Design the partition between a liquid tank and mains electrics that share one shelf inside a chiller. It also props the cabinet's top cover when someone leans on it.

Datum: cabinet centre x = 0, front y = 0, floor z = 0.
- Shelf: surface z = 400, M4 tapped at x = -8, y = 140, 320 and 610. Its end lips have inner faces at y = 75 and 637.
- A sponge strip 6 mm wide and 10 mm high will be laid on the shelf along the wet face, which must be at x = 4.
- Tank lagging starts at x = 14, relays end at x = -28.
- Top cover: underside z = 552.8. Lean: 200 N.
- The front bulkhead's rear face is at y = 73.5 up to z = 501, then leans back at 45 degrees.
- Cables cross in 20 mm grommets at (y 585, z 520) and (y 165, z 534). One harness runs along the dry side at z = 470.
- Damp air. 2,000 a year.

One upright sheet with a bent foot parts the two sides and carries the prop load. I use 1.5 mm galvanised steel, punched and bent, which stands damp air without paint.

The foot is 20 mm wide and turns towards the dry side, so its three screws stay out of the wet and the face at x = 4 is clear for the sponge strip. The wall runs from y = 78 to 634, 3 mm short of each shelf lip. Its top stands at z = 552.5, so the cover bears on it after giving 0.3 mm.

As a prop it must not buckle. Only 50 mm of its length, taken as a free-standing strip 152 mm high, holds about 310 N, and the lean is 200 N.

The upper front corner is cut off at 45 degrees, 52 mm each way, to clear the leaning bulkhead. Both grommet holes sit high, well above liquid standing on the shelf. Three lanced bridges on the dry face take ties for the harness. Each leaves an opening through the wall behind it, 24 x 5 mm at z = 470, and left bare it would let a splash or a leak from the tank pass to the mains side. I close all three on the wet face with butyl-backed aluminium tape, 45 x 25 mm each, which laps the sheet by 10 mm all round. It goes on before the tank, and the ties still pass under the bridges.

The wall's bare ends would let a splash through too. Above the strip on the shelf the sheet stands clear by 3 mm at each lip, by 4.5 mm at the bulkhead and rear panel over the lips, and by about 3.5 mm along the sloping corner. Self-adhesive EPDM sponge strip, 6 mm thick and 15 mm wide, closes both ends and the slope. It is stuck flat on the wet face before the tank goes in and stands 6 mm past the edge, so that the lips and panels squeeze it by 1.5 to 3 mm. It reaches x = 10, clear of the tank lagging. Tape and strip are bought and stuck on, so the program draws the sheet alone.

CAD program (FreeCAD, mm):

```python
"""Splash wall."""

import FreeCAD as App
import Part
from FreeCAD import Vector
from math import sqrt

RIGHT, BACK, UP = Vector(1, 0, 0), Vector(0, 1, 0), Vector(0, 0, 1)
LEFT = -RIGHT
HEIGHT = 554
SKIN, SHEET = 1.2, 1.5
SHELF_Z = 400
CLEAR = {3: 3.4, 4: 4.5, 5: 5.5, 6: 6.6}
SPLASH_X, SPLASH_Y, SPLASH_TOP = 4, (78, 634), HEIGHT - SKIN - 0.3  # it props the top cover when that is leant on
GROMMET_D, BRIDGE = 20, (24, 5, 4)
WALL_TIES = [Vector(SPLASH_X - SHEET, y, 470) for y in (340, 440, 540)]
GROMMETS = [Vector(SPLASH_X, 585, 520), Vector(SPLASH_X, 165, 534)]
SCREWS = [Vector(SPLASH_X - 12, y, SHELF_Z) for y in (140, 320, 610)]


def fold():
    """Sheet bent along a line, with an inside radius equal to its thickness."""
    y = SPLASH_Y[0]
    r_in, r_out = SHEET, 2 * SHEET
    cx, cz = SPLASH_X - r_out, SHELF_Z + r_out

    def bend(r):
        return Part.Arc(Vector(cx, y, cz - r),
                        Vector(cx + r / sqrt(2), y, cz - r / sqrt(2)),
                        Vector(cx + r, y, cz)).toShape()

    upright = Part.makePolygon([
        Vector(SPLASH_X, y, cz),
        Vector(SPLASH_X, y, SPLASH_TOP),
        Vector(SPLASH_X - SHEET, y, SPLASH_TOP),
        Vector(SPLASH_X - SHEET, y, cz),
    ])
    flange = Part.makePolygon([
        Vector(cx, y, SHELF_Z + SHEET),
        Vector(SPLASH_X - 20, y, SHELF_Z + SHEET),
        Vector(SPLASH_X - 20, y, SHELF_Z),
        Vector(cx, y, SHELF_Z),
    ])
    section = Part.Wire(upright.Edges + [bend(r_in)] + flange.Edges + [bend(r_out)])
    return Part.Face(section).extrude(BACK * (SPLASH_Y[1] - SPLASH_Y[0]))


def bridges(body, points):
    """Lanced bridges for cable ties. Butyl-backed tape on the wet face closes their openings."""
    length, w, h = BRIDGE
    arch = [(-length / 2, 0), (h - length / 2, h), (length / 2 - h, h), (length / 2, 0)]
    outline = arch + [(y, z - SHEET) for y, z in arch[::-1]]
    slots, strips = [], []
    for p in points:
        slots.append(Part.makeBox(2 * SHEET, length, w, p - Vector(SHEET, length / 2, w / 2)))
        corners = [p + Vector(-z, y, -w / 2) for y, z in outline]
        strips.append(Part.Face(Part.makePolygon(corners + corners[:1])).extrude(UP * w))
    return body.cut(slots).fuse(strips).removeSplitter()


wall = fold()

# A sponge strip on the wet face closes this slope and both ends
corner = Part.makePolygon([
    Vector(SPLASH_X - SHEET, SPLASH_Y[0], SPLASH_TOP - 52),
    Vector(SPLASH_X - SHEET, SPLASH_Y[0] + 52, SPLASH_TOP),
    Vector(SPLASH_X - SHEET, SPLASH_Y[0], SPLASH_TOP),
    Vector(SPLASH_X - SHEET, SPLASH_Y[0], SPLASH_TOP - 52),
])
wall = wall.cut(Part.Face(corner).extrude(RIGHT * SHEET))

holes = [Part.makeCylinder(CLEAR[4] / 2, SHEET, p, UP) for p in SCREWS]
holes += [Part.makeCylinder(GROMMET_D / 2, SHEET, p, LEFT) for p in GROMMETS]
wall = wall.cut(holes)

wall = bridges(wall, WALL_TIES)

result = wall
Part.show(result)
```
